Six pinions a year, for one toy truck. Each sits on a cross axle, 4.8 mm across with 1.8 mm ribs, and must turn with it and stay put by friction. The same pinion does three jobs, all in module 1 with a 20° pressure angle:

- it drives a 40-tooth gear 24 mm away
- it drives a 24-tooth gear 16 mm away
- it drives a rack whose pitch line lies 4 mm from the axle

There is 8 mm of room along the axle. It must also swap with the system's own pinion, whose teeth keep to the middle 4 mm. A stalled motor puts 15 N on a tooth. If one of the truck's axles jams while steering, the rack pinion sees 25 N. It runs dry and indoors.

All three centre distances give a pitch radius of 4 mm, hence eight teeth. I print it in PA12 with the axis upright, so that it comes out round. The teeth are stubs, 9.7 mm over their tips and 3.8 mm wide. Their feet are narrowed below the base circle, which leaves 0.94 mm at the root. The hub is 5.9 mm across and 7.8 mm long, so the cross hole grips over nearly a whole pitch. The hole is 0.05 mm tight, with a lead-in at both ends, and the wall around it is 0.57 mm, or half that at the lead-ins.

A stalled motor's 15 N at the pitch line, 1 mm above the root, gives 15 × 1 / (3.8 × 0.94² / 6) = 27 MPa. The jammed rack's 25 N gives 45 MPa against about 48, and more toward the tip. Barely more than one tooth is in mesh at a time, so a single tooth takes the load almost to its tip. There the push leans, and acts across the tooth 1.65 mm above the root with 13 N from a stalled motor and 21.7 N from the jammed rack. That gives 13 × 1.65 / 0.56 = 38 MPa, which holds, and 21.7 × 1.65 / 0.56 = 64 MPa, which is a third too much.

So the pinion as drawn misses the jammed case, and may break a tooth. The interchange rule keeps me from widening the face. The two rack pinions must therefore be cut from aluminium 6061-T6, which yields at about 275 MPa, to the same sizes; the other four can stay in PA12. The jammed case still has to be tried.

CAD program (build123d, mm):

```python
"""Gear 8."""

import functools
import math
from build123d import *

P = 8  # stud and hole pitch
GAP = 0.1  # every element stays this far inside its grid cell
HOLE_D = 5.1  # the system's pin hole is 4.9, but a sintered axle needs 0.3 of play in it
BEAM_T = 7.8
AXLE_D, RIB, RIB_ROOT = 4.8, 1.8, 0.45
GRIP = 0.05  # interference of studs, axles and friction pins: 1 % of strain
LEAD = 0.3  # lead-in chamfers
MODULE, PRESSURE, ADDENDUM, DEDENDUM, BACKLASH = 1, 20, 0.85, 1, 0.24
ROOT_ROOM = 0.15  # further depth between the teeth, on all gears whose hub leaves room for it
FACE, HUB_D = 3.8, 6.8
PINION = 8


def polar(r, degrees):
    return r * math.cos(math.radians(degrees)), r * math.sin(math.radians(degrees))


@functools.cache
def cross(less=0.0):
    """Section of a Technic cross axle; less is the grip of a hole for it."""
    with BuildSketch() as section:
        Rectangle(2 * AXLE_D, RIB - less)
        Rectangle(RIB - less, 2 * AXLE_D)
        fillet([corner for corner in section.vertices() if Vector(corner).length < RIB], RIB_ROOT)
        Circle((AXLE_D - less) / 2, mode=Mode.INTERSECT)
    return section.sketch


@functools.cache
def axle_socket(depth):
    """Technic axle hole from z = 0 up to its mouth, which has a lead-in all round."""
    mouth = Pos(0, 0, depth) * cross(GRIP - 2 * LEAD)
    with BuildPart() as part:
        extrude(cross(GRIP), amount=depth - LEAD)
        loft([Pos(0, 0, depth - LEAD) * cross(GRIP), mouth], ruled=True)
        extrude(mouth, amount=GAP)
    return part.part


@functools.cache
def axle_hole(length=BEAM_T):
    """Technic axle hole along Z, with a lead-in at both ends."""
    with BuildPart() as part:
        with Locations(Rot(0, 0, 0), Rot(180, 0, 0)):
            add(axle_socket(length / 2))
    return part.part


@functools.cache
def teeth(count, turn=0.0, root_r=0.0):
    """Outline of a spur gear with a tooth at turn; each flank is an arc through its involute."""
    pitch = MODULE * count / 2
    base, tip, root = pitch * math.cos(math.radians(PRESSURE)), pitch + ADDENDUM, pitch - DEDENDUM - ROOT_ROOM * (count > PINION)
    involute = lambda r: math.degrees(math.tan(math.acos(base / r)) - math.acos(base / r))
    half = lambda r: 90 / count - math.degrees(BACKLASH / 4 / pitch) + involute(pitch) - involute(r)
    low = max(base, root)
    flank = [(r, half(r)) for r in (low, (low + tip) / 2, tip)]
    foot = half(low) * (0.8 if count < 12 else 1)
    with BuildSketch() as outline:
        with BuildLine():
            for k in range(count):
                at = turn + 360 * k / count
                for side in (-1, 1):
                    ThreePointArc(*[polar(r, at + side * a) for r, a in flank])
                    if low > root:
                        Line(polar(root, at + side * foot), polar(low, at + side * half(low)))
                Line(polar(tip, at - half(tip)), polar(tip, at + half(tip)))
                Line(polar(root, at + foot), polar(root, at + 360 / count - foot))
        make_face()
        if root_r:
            fillet([corner for corner in outline.vertices() if Vector(corner).length < root + GAP], root_r)
    return outline.sketch


count = 8
holes = ()
hole_d = HOLE_D
keyed = ()
shift = 0
face = FACE
root_r = 0

with BuildPart() as part:
    extrude(Pos(0, 0, shift) * teeth(count, root_r=root_r), amount=face / 2, both=True)
    rim = MODULE * count / 2 - DEDENDUM - 1.4
    if count >= 16:
        with Locations((0, 0, FACE / 2), (0, 0, -FACE / 2)):
            Cylinder(rim, 2.2, mode=Mode.SUBTRACT)
    Cylinder(min(HUB_D, 2 * rim + 2.7) / 2, BEAM_T)
    if keyed:
        with Locations(*keyed):
            Cylinder(HUB_D / 2, FACE)
    if holes:
        with Locations(*holes):
            if hole_d == HOLE_D:
                Cylinder(HUB_D / 2 + GAP, FACE + 2)
            Cylinder(hole_d / 2, P, mode=Mode.SUBTRACT)
    if keyed:
        with Locations(*keyed):
            add(axle_hole(FACE + 2), mode=Mode.SUBTRACT)
    add(axle_hole(), mode=Mode.SUBTRACT)

result = part.part
```
